- Pressure cylinder of a small nitrogen spring; it guides, seals and stops the rod. Heights are from its base.
- Outside: 19 ±0.1 mm. Clamps of 1 mm radius reach 1 mm in at 6 and 51 mm, the upper one 16 mm below the top.
- Base plug: 14.95 mm flange, sealing in a 14.4 mm bore from 5.6 to 8.3 mm, inner face at 9 mm. Vented, it must move 1 mm in, to a stop where its 30° cone meets 15 mm bore at 4.6 mm.
- Plug's retaining ring: 1 mm wire, 15 mm mean diameter, at 2.8 mm.
- Rod: 11 mm. Its 14.3 mm head enters from the base; at rest its 30° cone starts at 49.2 mm.
- Bought parts: two bushes 11 x 13 x 3, seal 11 x 15 x 3 with 0.8 mm back-up ring, wiper with 14.5 x 1.2 mm foot.
- Gas room between 9 and 48 mm: at least 7 cm³.
- Peaks of 600 bar; 9.8 kN on the ring; a 130 J blow from a runaway rod.
- 20,000 a year.

The clamps and the gas room compete for the same wall. A straight 14.4 mm bore holds only 6.4 cm³ between 9 and 48 mm, so the chamber is opened to 16 mm between the two clamp grooves, giving about 7.8 cm³. The wall is 1.5 mm there, 1.3 mm at the lower groove and 2.0 mm at the upper one. At 600 bar the chamber wall sees 353 MPa, so the body is turned from 42CrMo4 toughened to at least 750 MPa yield, then blackened.

The neck is in one piece with the body. Bush seats of 13 mm lie on each side of a 15 mm seal groove, 4 mm wide for the seal and its back-up ring. An 11.4 mm land behind the seal is a second catch for a runaway rod, after the 30° stop cone.

The ring's groove is round on its loaded side. Its other flank is a ramp, so that the plug's O-ring passes uncut.

The part in CadQuery (millimetres):

```python
"""Body."""

from math import radians, tan
import cadquery as cq

EDGE = 0.2  # broken edges
LEAD = tan(radians(30))  # slope of the lead-ins that seals pass
BODY_D, BODY_L, BORE_D = 19, 67, 15
BASE_EDGE_R, TOP_EDGE_R, GROOVE_EDGE_R, BORE_LEAD = 0.8, 1.5, 0.25, 0.3
OUTER_GROOVES = [(6, 1), (51, 1), (63, 0.75)]  # height, radius; R1 takes a clamp's 2 mm wire, as on VDI 3003 springs
BORE_L, ORING_BORE = 4.6, 14.4
CHAMBER_D, CHAMBER_Z, CHAMBER_R = 16, 9, 2  # the gas room is recessed between the mounting grooves
NECK_D, MOUTH_D = 11.4, 13.4  # the neck's land, behind the seal, catches a rod that has flown out freely
GUIDE_SEAT_D, GUIDE_W, INNER_GUIDE_Z, OUTER_GUIDE_Z = 13, 3, 52.2, 61  # H7 seats for ISO 3547 bushes
SEAL_GROOVE_D, SEAL_GROOVE_W, SEAL_GROOVE_Z = 15, 4, INNER_GUIDE_Z + GUIDE_W
WIPER_GROOVE_D, WIPER_GROOVE_W, WIPER_Z = 14.5, 1.3, OUTER_GUIDE_Z + GUIDE_W
NECK_GROOVES = [(WIPER_GROOVE_D, WIPER_Z, WIPER_GROOVE_W), (SEAL_GROOVE_D, SEAL_GROOVE_Z, SEAL_GROOVE_W)]
BODY_BORE = [  # lead-in, ring bore, step for the plug, O-ring bore, ramp into the gas room
    (BORE_D + 2 * BORE_LEAD * LEAD, 0), (BORE_D, BORE_LEAD), (BORE_D, BORE_L),
    (ORING_BORE, BORE_L + (BORE_D - ORING_BORE) / 2 / LEAD), (ORING_BORE, CHAMBER_Z),
    (CHAMBER_D, CHAMBER_Z + (CHAMBER_D - ORING_BORE) / 2 / LEAD),
]
ROD_Z = 48  # of its inner end over the base
HEAD_D = 14.3
RIM_L = 1.2
STOP_ANGLE = 30  # to the axis: under a blow the head is drawn down, not torn off
STOP_SLOPE = tan(radians(STOP_ANGLE))
CHAMBER_TOP, NECK_Z = (ROD_Z + RIM_L + (HEAD_D - d) / 2 / STOP_SLOPE for d in (CHAMBER_D, GUIDE_SEAT_D))
WIRE_D = 1
RING_D = BORE_D
RING_Z = 2.8
RING_RAMP = [(RING_D + WIRE_D / 2 / LEAD, RING_Z + WIRE_D / 4), (BORE_D, RING_Z + WIRE_D)]  # unloaded flank, a lead-in


def turned(*corners):
    """A solid of revolution from its (diameter, height) corners."""
    profile = cq.Workplane("XZ").polyline([(d / 2, z) for d, z in corners]).close()
    return profile.revolve(360, (0, 0, 0), (0, 1, 0))


def rim(piece, d, *heights):
    """The circular edges of diameter d at these heights."""
    circles = piece.edges("%CIRCLE").vals()
    return piece.newObject(
        [e for e in circles for z in heights if abs(2 * e.radius() - d) + abs(e.Center().z - z) < 1e-3]
    )


body = cq.Workplane("XY").circle(BODY_D / 2).extrude(BODY_L)
body = rim(body, BODY_D, 0).fillet(BASE_EDGE_R)
body = rim(body, BODY_D, BODY_L).fillet(TOP_EDGE_R)
for z, r in OUTER_GROOVES:
    body = body.cut(cq.Workplane("XZ").moveTo(BODY_D / 2, z).circle(r).revolve(360, (0, 0, 0), (0, 1, 0)))
    body = rim(body, BODY_D, z - r, z + r).fillet(GROOVE_EDGE_R)

# Plug bore, gas chamber, stop cone, the guides' seats on each side of the neck, and wiper mouth
body = body.cut(
    turned((0, 0), *BODY_BORE, (CHAMBER_D, CHAMBER_TOP), (GUIDE_SEAT_D, NECK_Z), (GUIDE_SEAT_D, SEAL_GROOVE_Z),
           (NECK_D, SEAL_GROOVE_Z), (NECK_D, OUTER_GUIDE_Z), (GUIDE_SEAT_D, OUTER_GUIDE_Z), (GUIDE_SEAT_D, WIPER_Z),
           (MOUTH_D, WIPER_Z), (MOUTH_D, BODY_L), (0, BODY_L))
)
body = rim(body, CHAMBER_D, CHAMBER_TOP).add(rim(body, *BODY_BORE[-1])).fillet(CHAMBER_R)
for d, z, width in NECK_GROOVES:
    body = body.cut(cq.Workplane("XY", origin=(0, 0, z)).circle(d / 2).extrude(width))
body = rim(body, GUIDE_SEAT_D, SEAL_GROOVE_Z, WIPER_Z).add(rim(body, MOUTH_D, BODY_L)).chamfer(EDGE)
body = rim(body, GUIDE_SEAT_D, NECK_Z).fillet(EDGE)

# groove of the retaining ring
(ramp_d, ramp_z), (ramp_end_d, ramp_end_z) = RING_RAMP
body = body.cut(
    cq.Workplane("XZ")
    .moveTo(RING_D / 2, RING_Z - WIRE_D / 2)
    .threePointArc((RING_D / 2 + WIRE_D / 2, RING_Z), (ramp_d / 2, ramp_z))
    .lineTo(ramp_end_d / 2, ramp_end_z)
    .close()
    .revolve(360, (0, 0, 0), (0, 1, 0))
)

result = body
```
